A vacuum chamber's lid has a glass window in a cast frame, under a plastic shell. This part closes it from below. Positions are from the window's centre, x to the right and y to the rear, in mm.

- Window: 428 across, 4.3 kg, on a rubber seal with a 416 neck and a foam ring 430 across; this part carries their weight, not the vacuum load
- M3 threads in the frame: (±210, −124), (±220, 91), (0, −232), (0, 223)
- M3 threads in the shell: (±203, −218), (±210, 196)
- Shell inside: 469.8 wide, y −245.4 to 234.4
- Latch loops at (±159, −222) and a gas spring lug at (199, 165) bear on the underside, each drawn up to the frame by two M3 screws 13 apart in y
- Hinge posts: 12 wide with feet 22 wide, x ±141, y 218.5 to 231.5; the lid swings 65°
- Underside wiped with ethanol
- 300 a year

The load is small: 4.3 kg of glass, or 42 N, spread round a ring. A flat 3 mm sheet of 5052-H32 carries it, cut by laser without bends or tooling.

The 416 mm opening is 12 mm smaller than the glass. That leaves a 6 mm ledge all round under the window's edge, with seal and foam between.

At 467.8 × 477.8 mm the plate lies 1 mm inside the shell.

Ten screws enter from below. Their 6.8 mm countersinks go 1.7 mm deep and leave a 1.3 mm land, so the heads lie flush and the underside wipes clean. Six plain 3.4 mm holes pass the screws of loops and lug. There the plate is clamped against the frame, which takes the gas spring's push.

Two slots in the rear edge, 24.3 mm wide, let the plate swing past the hinge posts and their feet. They start 6.5 mm ahead of the posts.

The model, in CadQuery:

```python
"""Lid plate. The window's centre is at x = 0, y = 42 here, so y is 42 more than in the brief; the underside is at z = 0."""

import cadquery as cq

SIDE = 237.5
BACK = 280
AXIS_Y = 42
LID_PLATE = 3
SHELL = 2.6
LID_FRONT = -206
LID_BACK = 279
PLATE_HOLE_R = 208
SHELL_SCREWS = [(s * x, y) for s in (1, -1) for x, y in ((203, -176), (210, 238))]
FRAME_SCREWS = [(s * x, y) for s in (1, -1) for x, y in ((210, -82), (220, 133))] + [(0, -190), (0, 265)]
LID_SCREWS = SHELL_SCREWS + FRAME_SCREWS
HINGE_X = (141, -141)
NOTCH = 24.3
NOTCH_Y = 254
STRIKER_X = (159, -159)
STRIKER_Y = -180
LOOP_SCREWS = (-6.5, 6.5)
STRUT_X = 199
STRUT_Y = 207

LOOPS = [(x, STRIKER_Y) for x in STRIKER_X] + [(STRUT_X, STRUT_Y)]
LOOP_HOLES = [(x, y + dy) for x, y in LOOPS for dy in LOOP_SCREWS]


def lid_plate(inset):
    x, front, back = SIDE - inset, LID_FRONT + inset, LID_BACK - inset
    return (
        cq.Workplane("XY")
        .moveTo(0, (front + back) / 2)
        .rect(2 * x, back - front)
        .extrude(LID_PLATE)
        .edges("|Z and <Y")
        .fillet(24 - inset)
        .edges("|Z and >Y")
        .fillet(10 - inset)
    )


notches = (
    cq.Workplane("XY")
    .pushPoints([(x, BACK) for x in HINGE_X])
    .rect(NOTCH, 2 * (BACK - NOTCH_Y))
    .extrude(LID_PLATE)
    .edges("|Z")
    .fillet(3)
)

result = (
    lid_plate(SHELL + 1)
    .cut(notches)
    .faces(">Z")
    .workplane(origin=(0, 0, 0))
    .pushPoints([(0, AXIS_Y)])
    .hole(2 * PLATE_HOLE_R)
    .pushPoints(LOOP_HOLES)
    .hole(3.4)
    # seen from below, y runs the other way
    .faces("<Z")
    .workplane(origin=(0, 0, 0))
    .pushPoints([(x, -y) for x, y in LID_SCREWS])
    .cskHole(3.4, 6.8, 90)
)
```
